- Covers the rear of a low vehicle that drives under carts. A tow pin rises through it.
- Datum: the pin's axis; x across, y to the rear. The lid's seat is 293 above the floor.
- Body outline: 600 wide, tail at y 280 with R55 corners. The next lid ends at y −50.5.
- M5 threads below: x ±286 at y −25 and 130; x ±200 at y 172 and 268.
- The pin's housing, 44 across, ends 2 above the seat.
- A magnetic switch, 26 × 40, at (46, 6), reaches up to the seat's level and must look out at the cart.
- Over the lid, the lowest part of a cart is 318 above the floor, and the tail can rise in a hard stop, so height is precious.
- Must lift off for access to the pin unit. 100 a year, dry halls.

With 25 mm between seat and cart, the lid has to be flat and thin: 2 mm DC01, laser-cut and powder coated. Its top is then level with the pin housing.

The sheet is too thin to countersink for M5, so it gets plain 5.5 holes and button heads. These end 4.75 above the seat, about 20 below the cart.

It fills the body's outline, 600 × 329.5, with R55 corners at the tail and a 1 mm joint to the next lid.

The housing passes a 46 hole. The switch gets its own 30 × 44 window, since steel over its face would disturb the magnet's field. Between the two openings 8 mm of sheet remain. The switch's face stays 2 mm below the lid's top.

The model, in FreeCAD:

```python
"""Rear lid. The pin's axis lies at x = 0, y = 350; z = 0 is the lid's seat."""

import FreeCAD as App
import Part
from FreeCAD import Vector

SIDES = (-1, 1)
CLEAR = {3: 3.4, 4: 4.5, 5: 5.5, 6: 6.6, 8: 9}  # clearance holes, ISO 273
HALF = 300
SKIN = 1.5
FRAME_X = HALF - SKIN
CORNER = 55
TAIL_Y = 630
LID_T = 2
SEAM = 1
LID_JOINTS = (-170, 300)
PIN_HOLE = 46
RISER_Y = -465
RISER_SCREW_Y = RISER_Y + 18
BULK_Y = (-350, 550)
STRINGER = 25
STRINGER_HOLES = (-280, -195, -145, 275, 325, 480)
LID_SCREW_X, LID_SCREW_IN, TAIL_SCREW_Y = 200, 28, TAIL_Y - 12
PINS_Y = (-250, 350)
CART_SWITCH = (26, 40, 10)
CART_SWITCH_AT = (46, 6)


def upright_edges(shape):
    """The edges parallel to z."""
    return [e for e in shape.Edges if e.BoundBox.XLength < 0.01 and e.BoundBox.YLength < 0.01]


def drill(shape, places, diameter, depth=20):
    """Holes that reach the depth to both sides of z = 0."""
    return shape.cut([Part.makeCylinder(diameter / 2, 2 * depth, Vector(x, y, -depth)) for x, y in places])


def window(shape, place, width, height, radius, depth=20):
    """A rounded opening that reaches the depth to both sides of z = 0."""
    x, y = place
    box = Part.makeBox(width, height, 2 * depth, Vector(x - width / 2, y - height / 2, -depth))
    return shape.cut(box.makeFillet(radius, upright_edges(box)))


def lid_screws(front, rear):
    places = [(s * (FRAME_X - STRINGER / 2), y) for y in STRINGER_HOLES for s in SIDES]
    places += [(s * LID_SCREW_X, y) for y in (RISER_SCREW_Y, BULK_Y[0] + LID_SCREW_IN, BULK_Y[1] - LID_SCREW_IN, TAIL_SCREW_Y) for s in SIDES]
    return [p for p in places if front < p[1] < rear]


front = LID_JOINTS[1] + SEAM / 2
rear = TAIL_Y
rear_radius = CORNER

plate = Part.makeBox(2 * HALF, rear - front, LID_T, Vector(-HALF, front, 0))
plate = plate.makeFillet(2, [e for e in upright_edges(plate) if e.CenterOfMass.y < front + 0.01])
plate = plate.makeFillet(rear_radius, [e for e in upright_edges(plate) if e.CenterOfMass.y > rear - 0.01])

plate = drill(plate, lid_screws(front, rear), CLEAR[5])  # button heads: the sheet is too thin to countersink
for y in PINS_Y:
    if front < y < rear:
        plate = drill(plate, [(0, y)], PIN_HOLE)
        plate = window(plate, (CART_SWITCH_AT[0], y + CART_SWITCH_AT[1]), CART_SWITCH[0] + 4, CART_SWITCH[1] + 4, 4)

result = plate
Part.show(result)
```
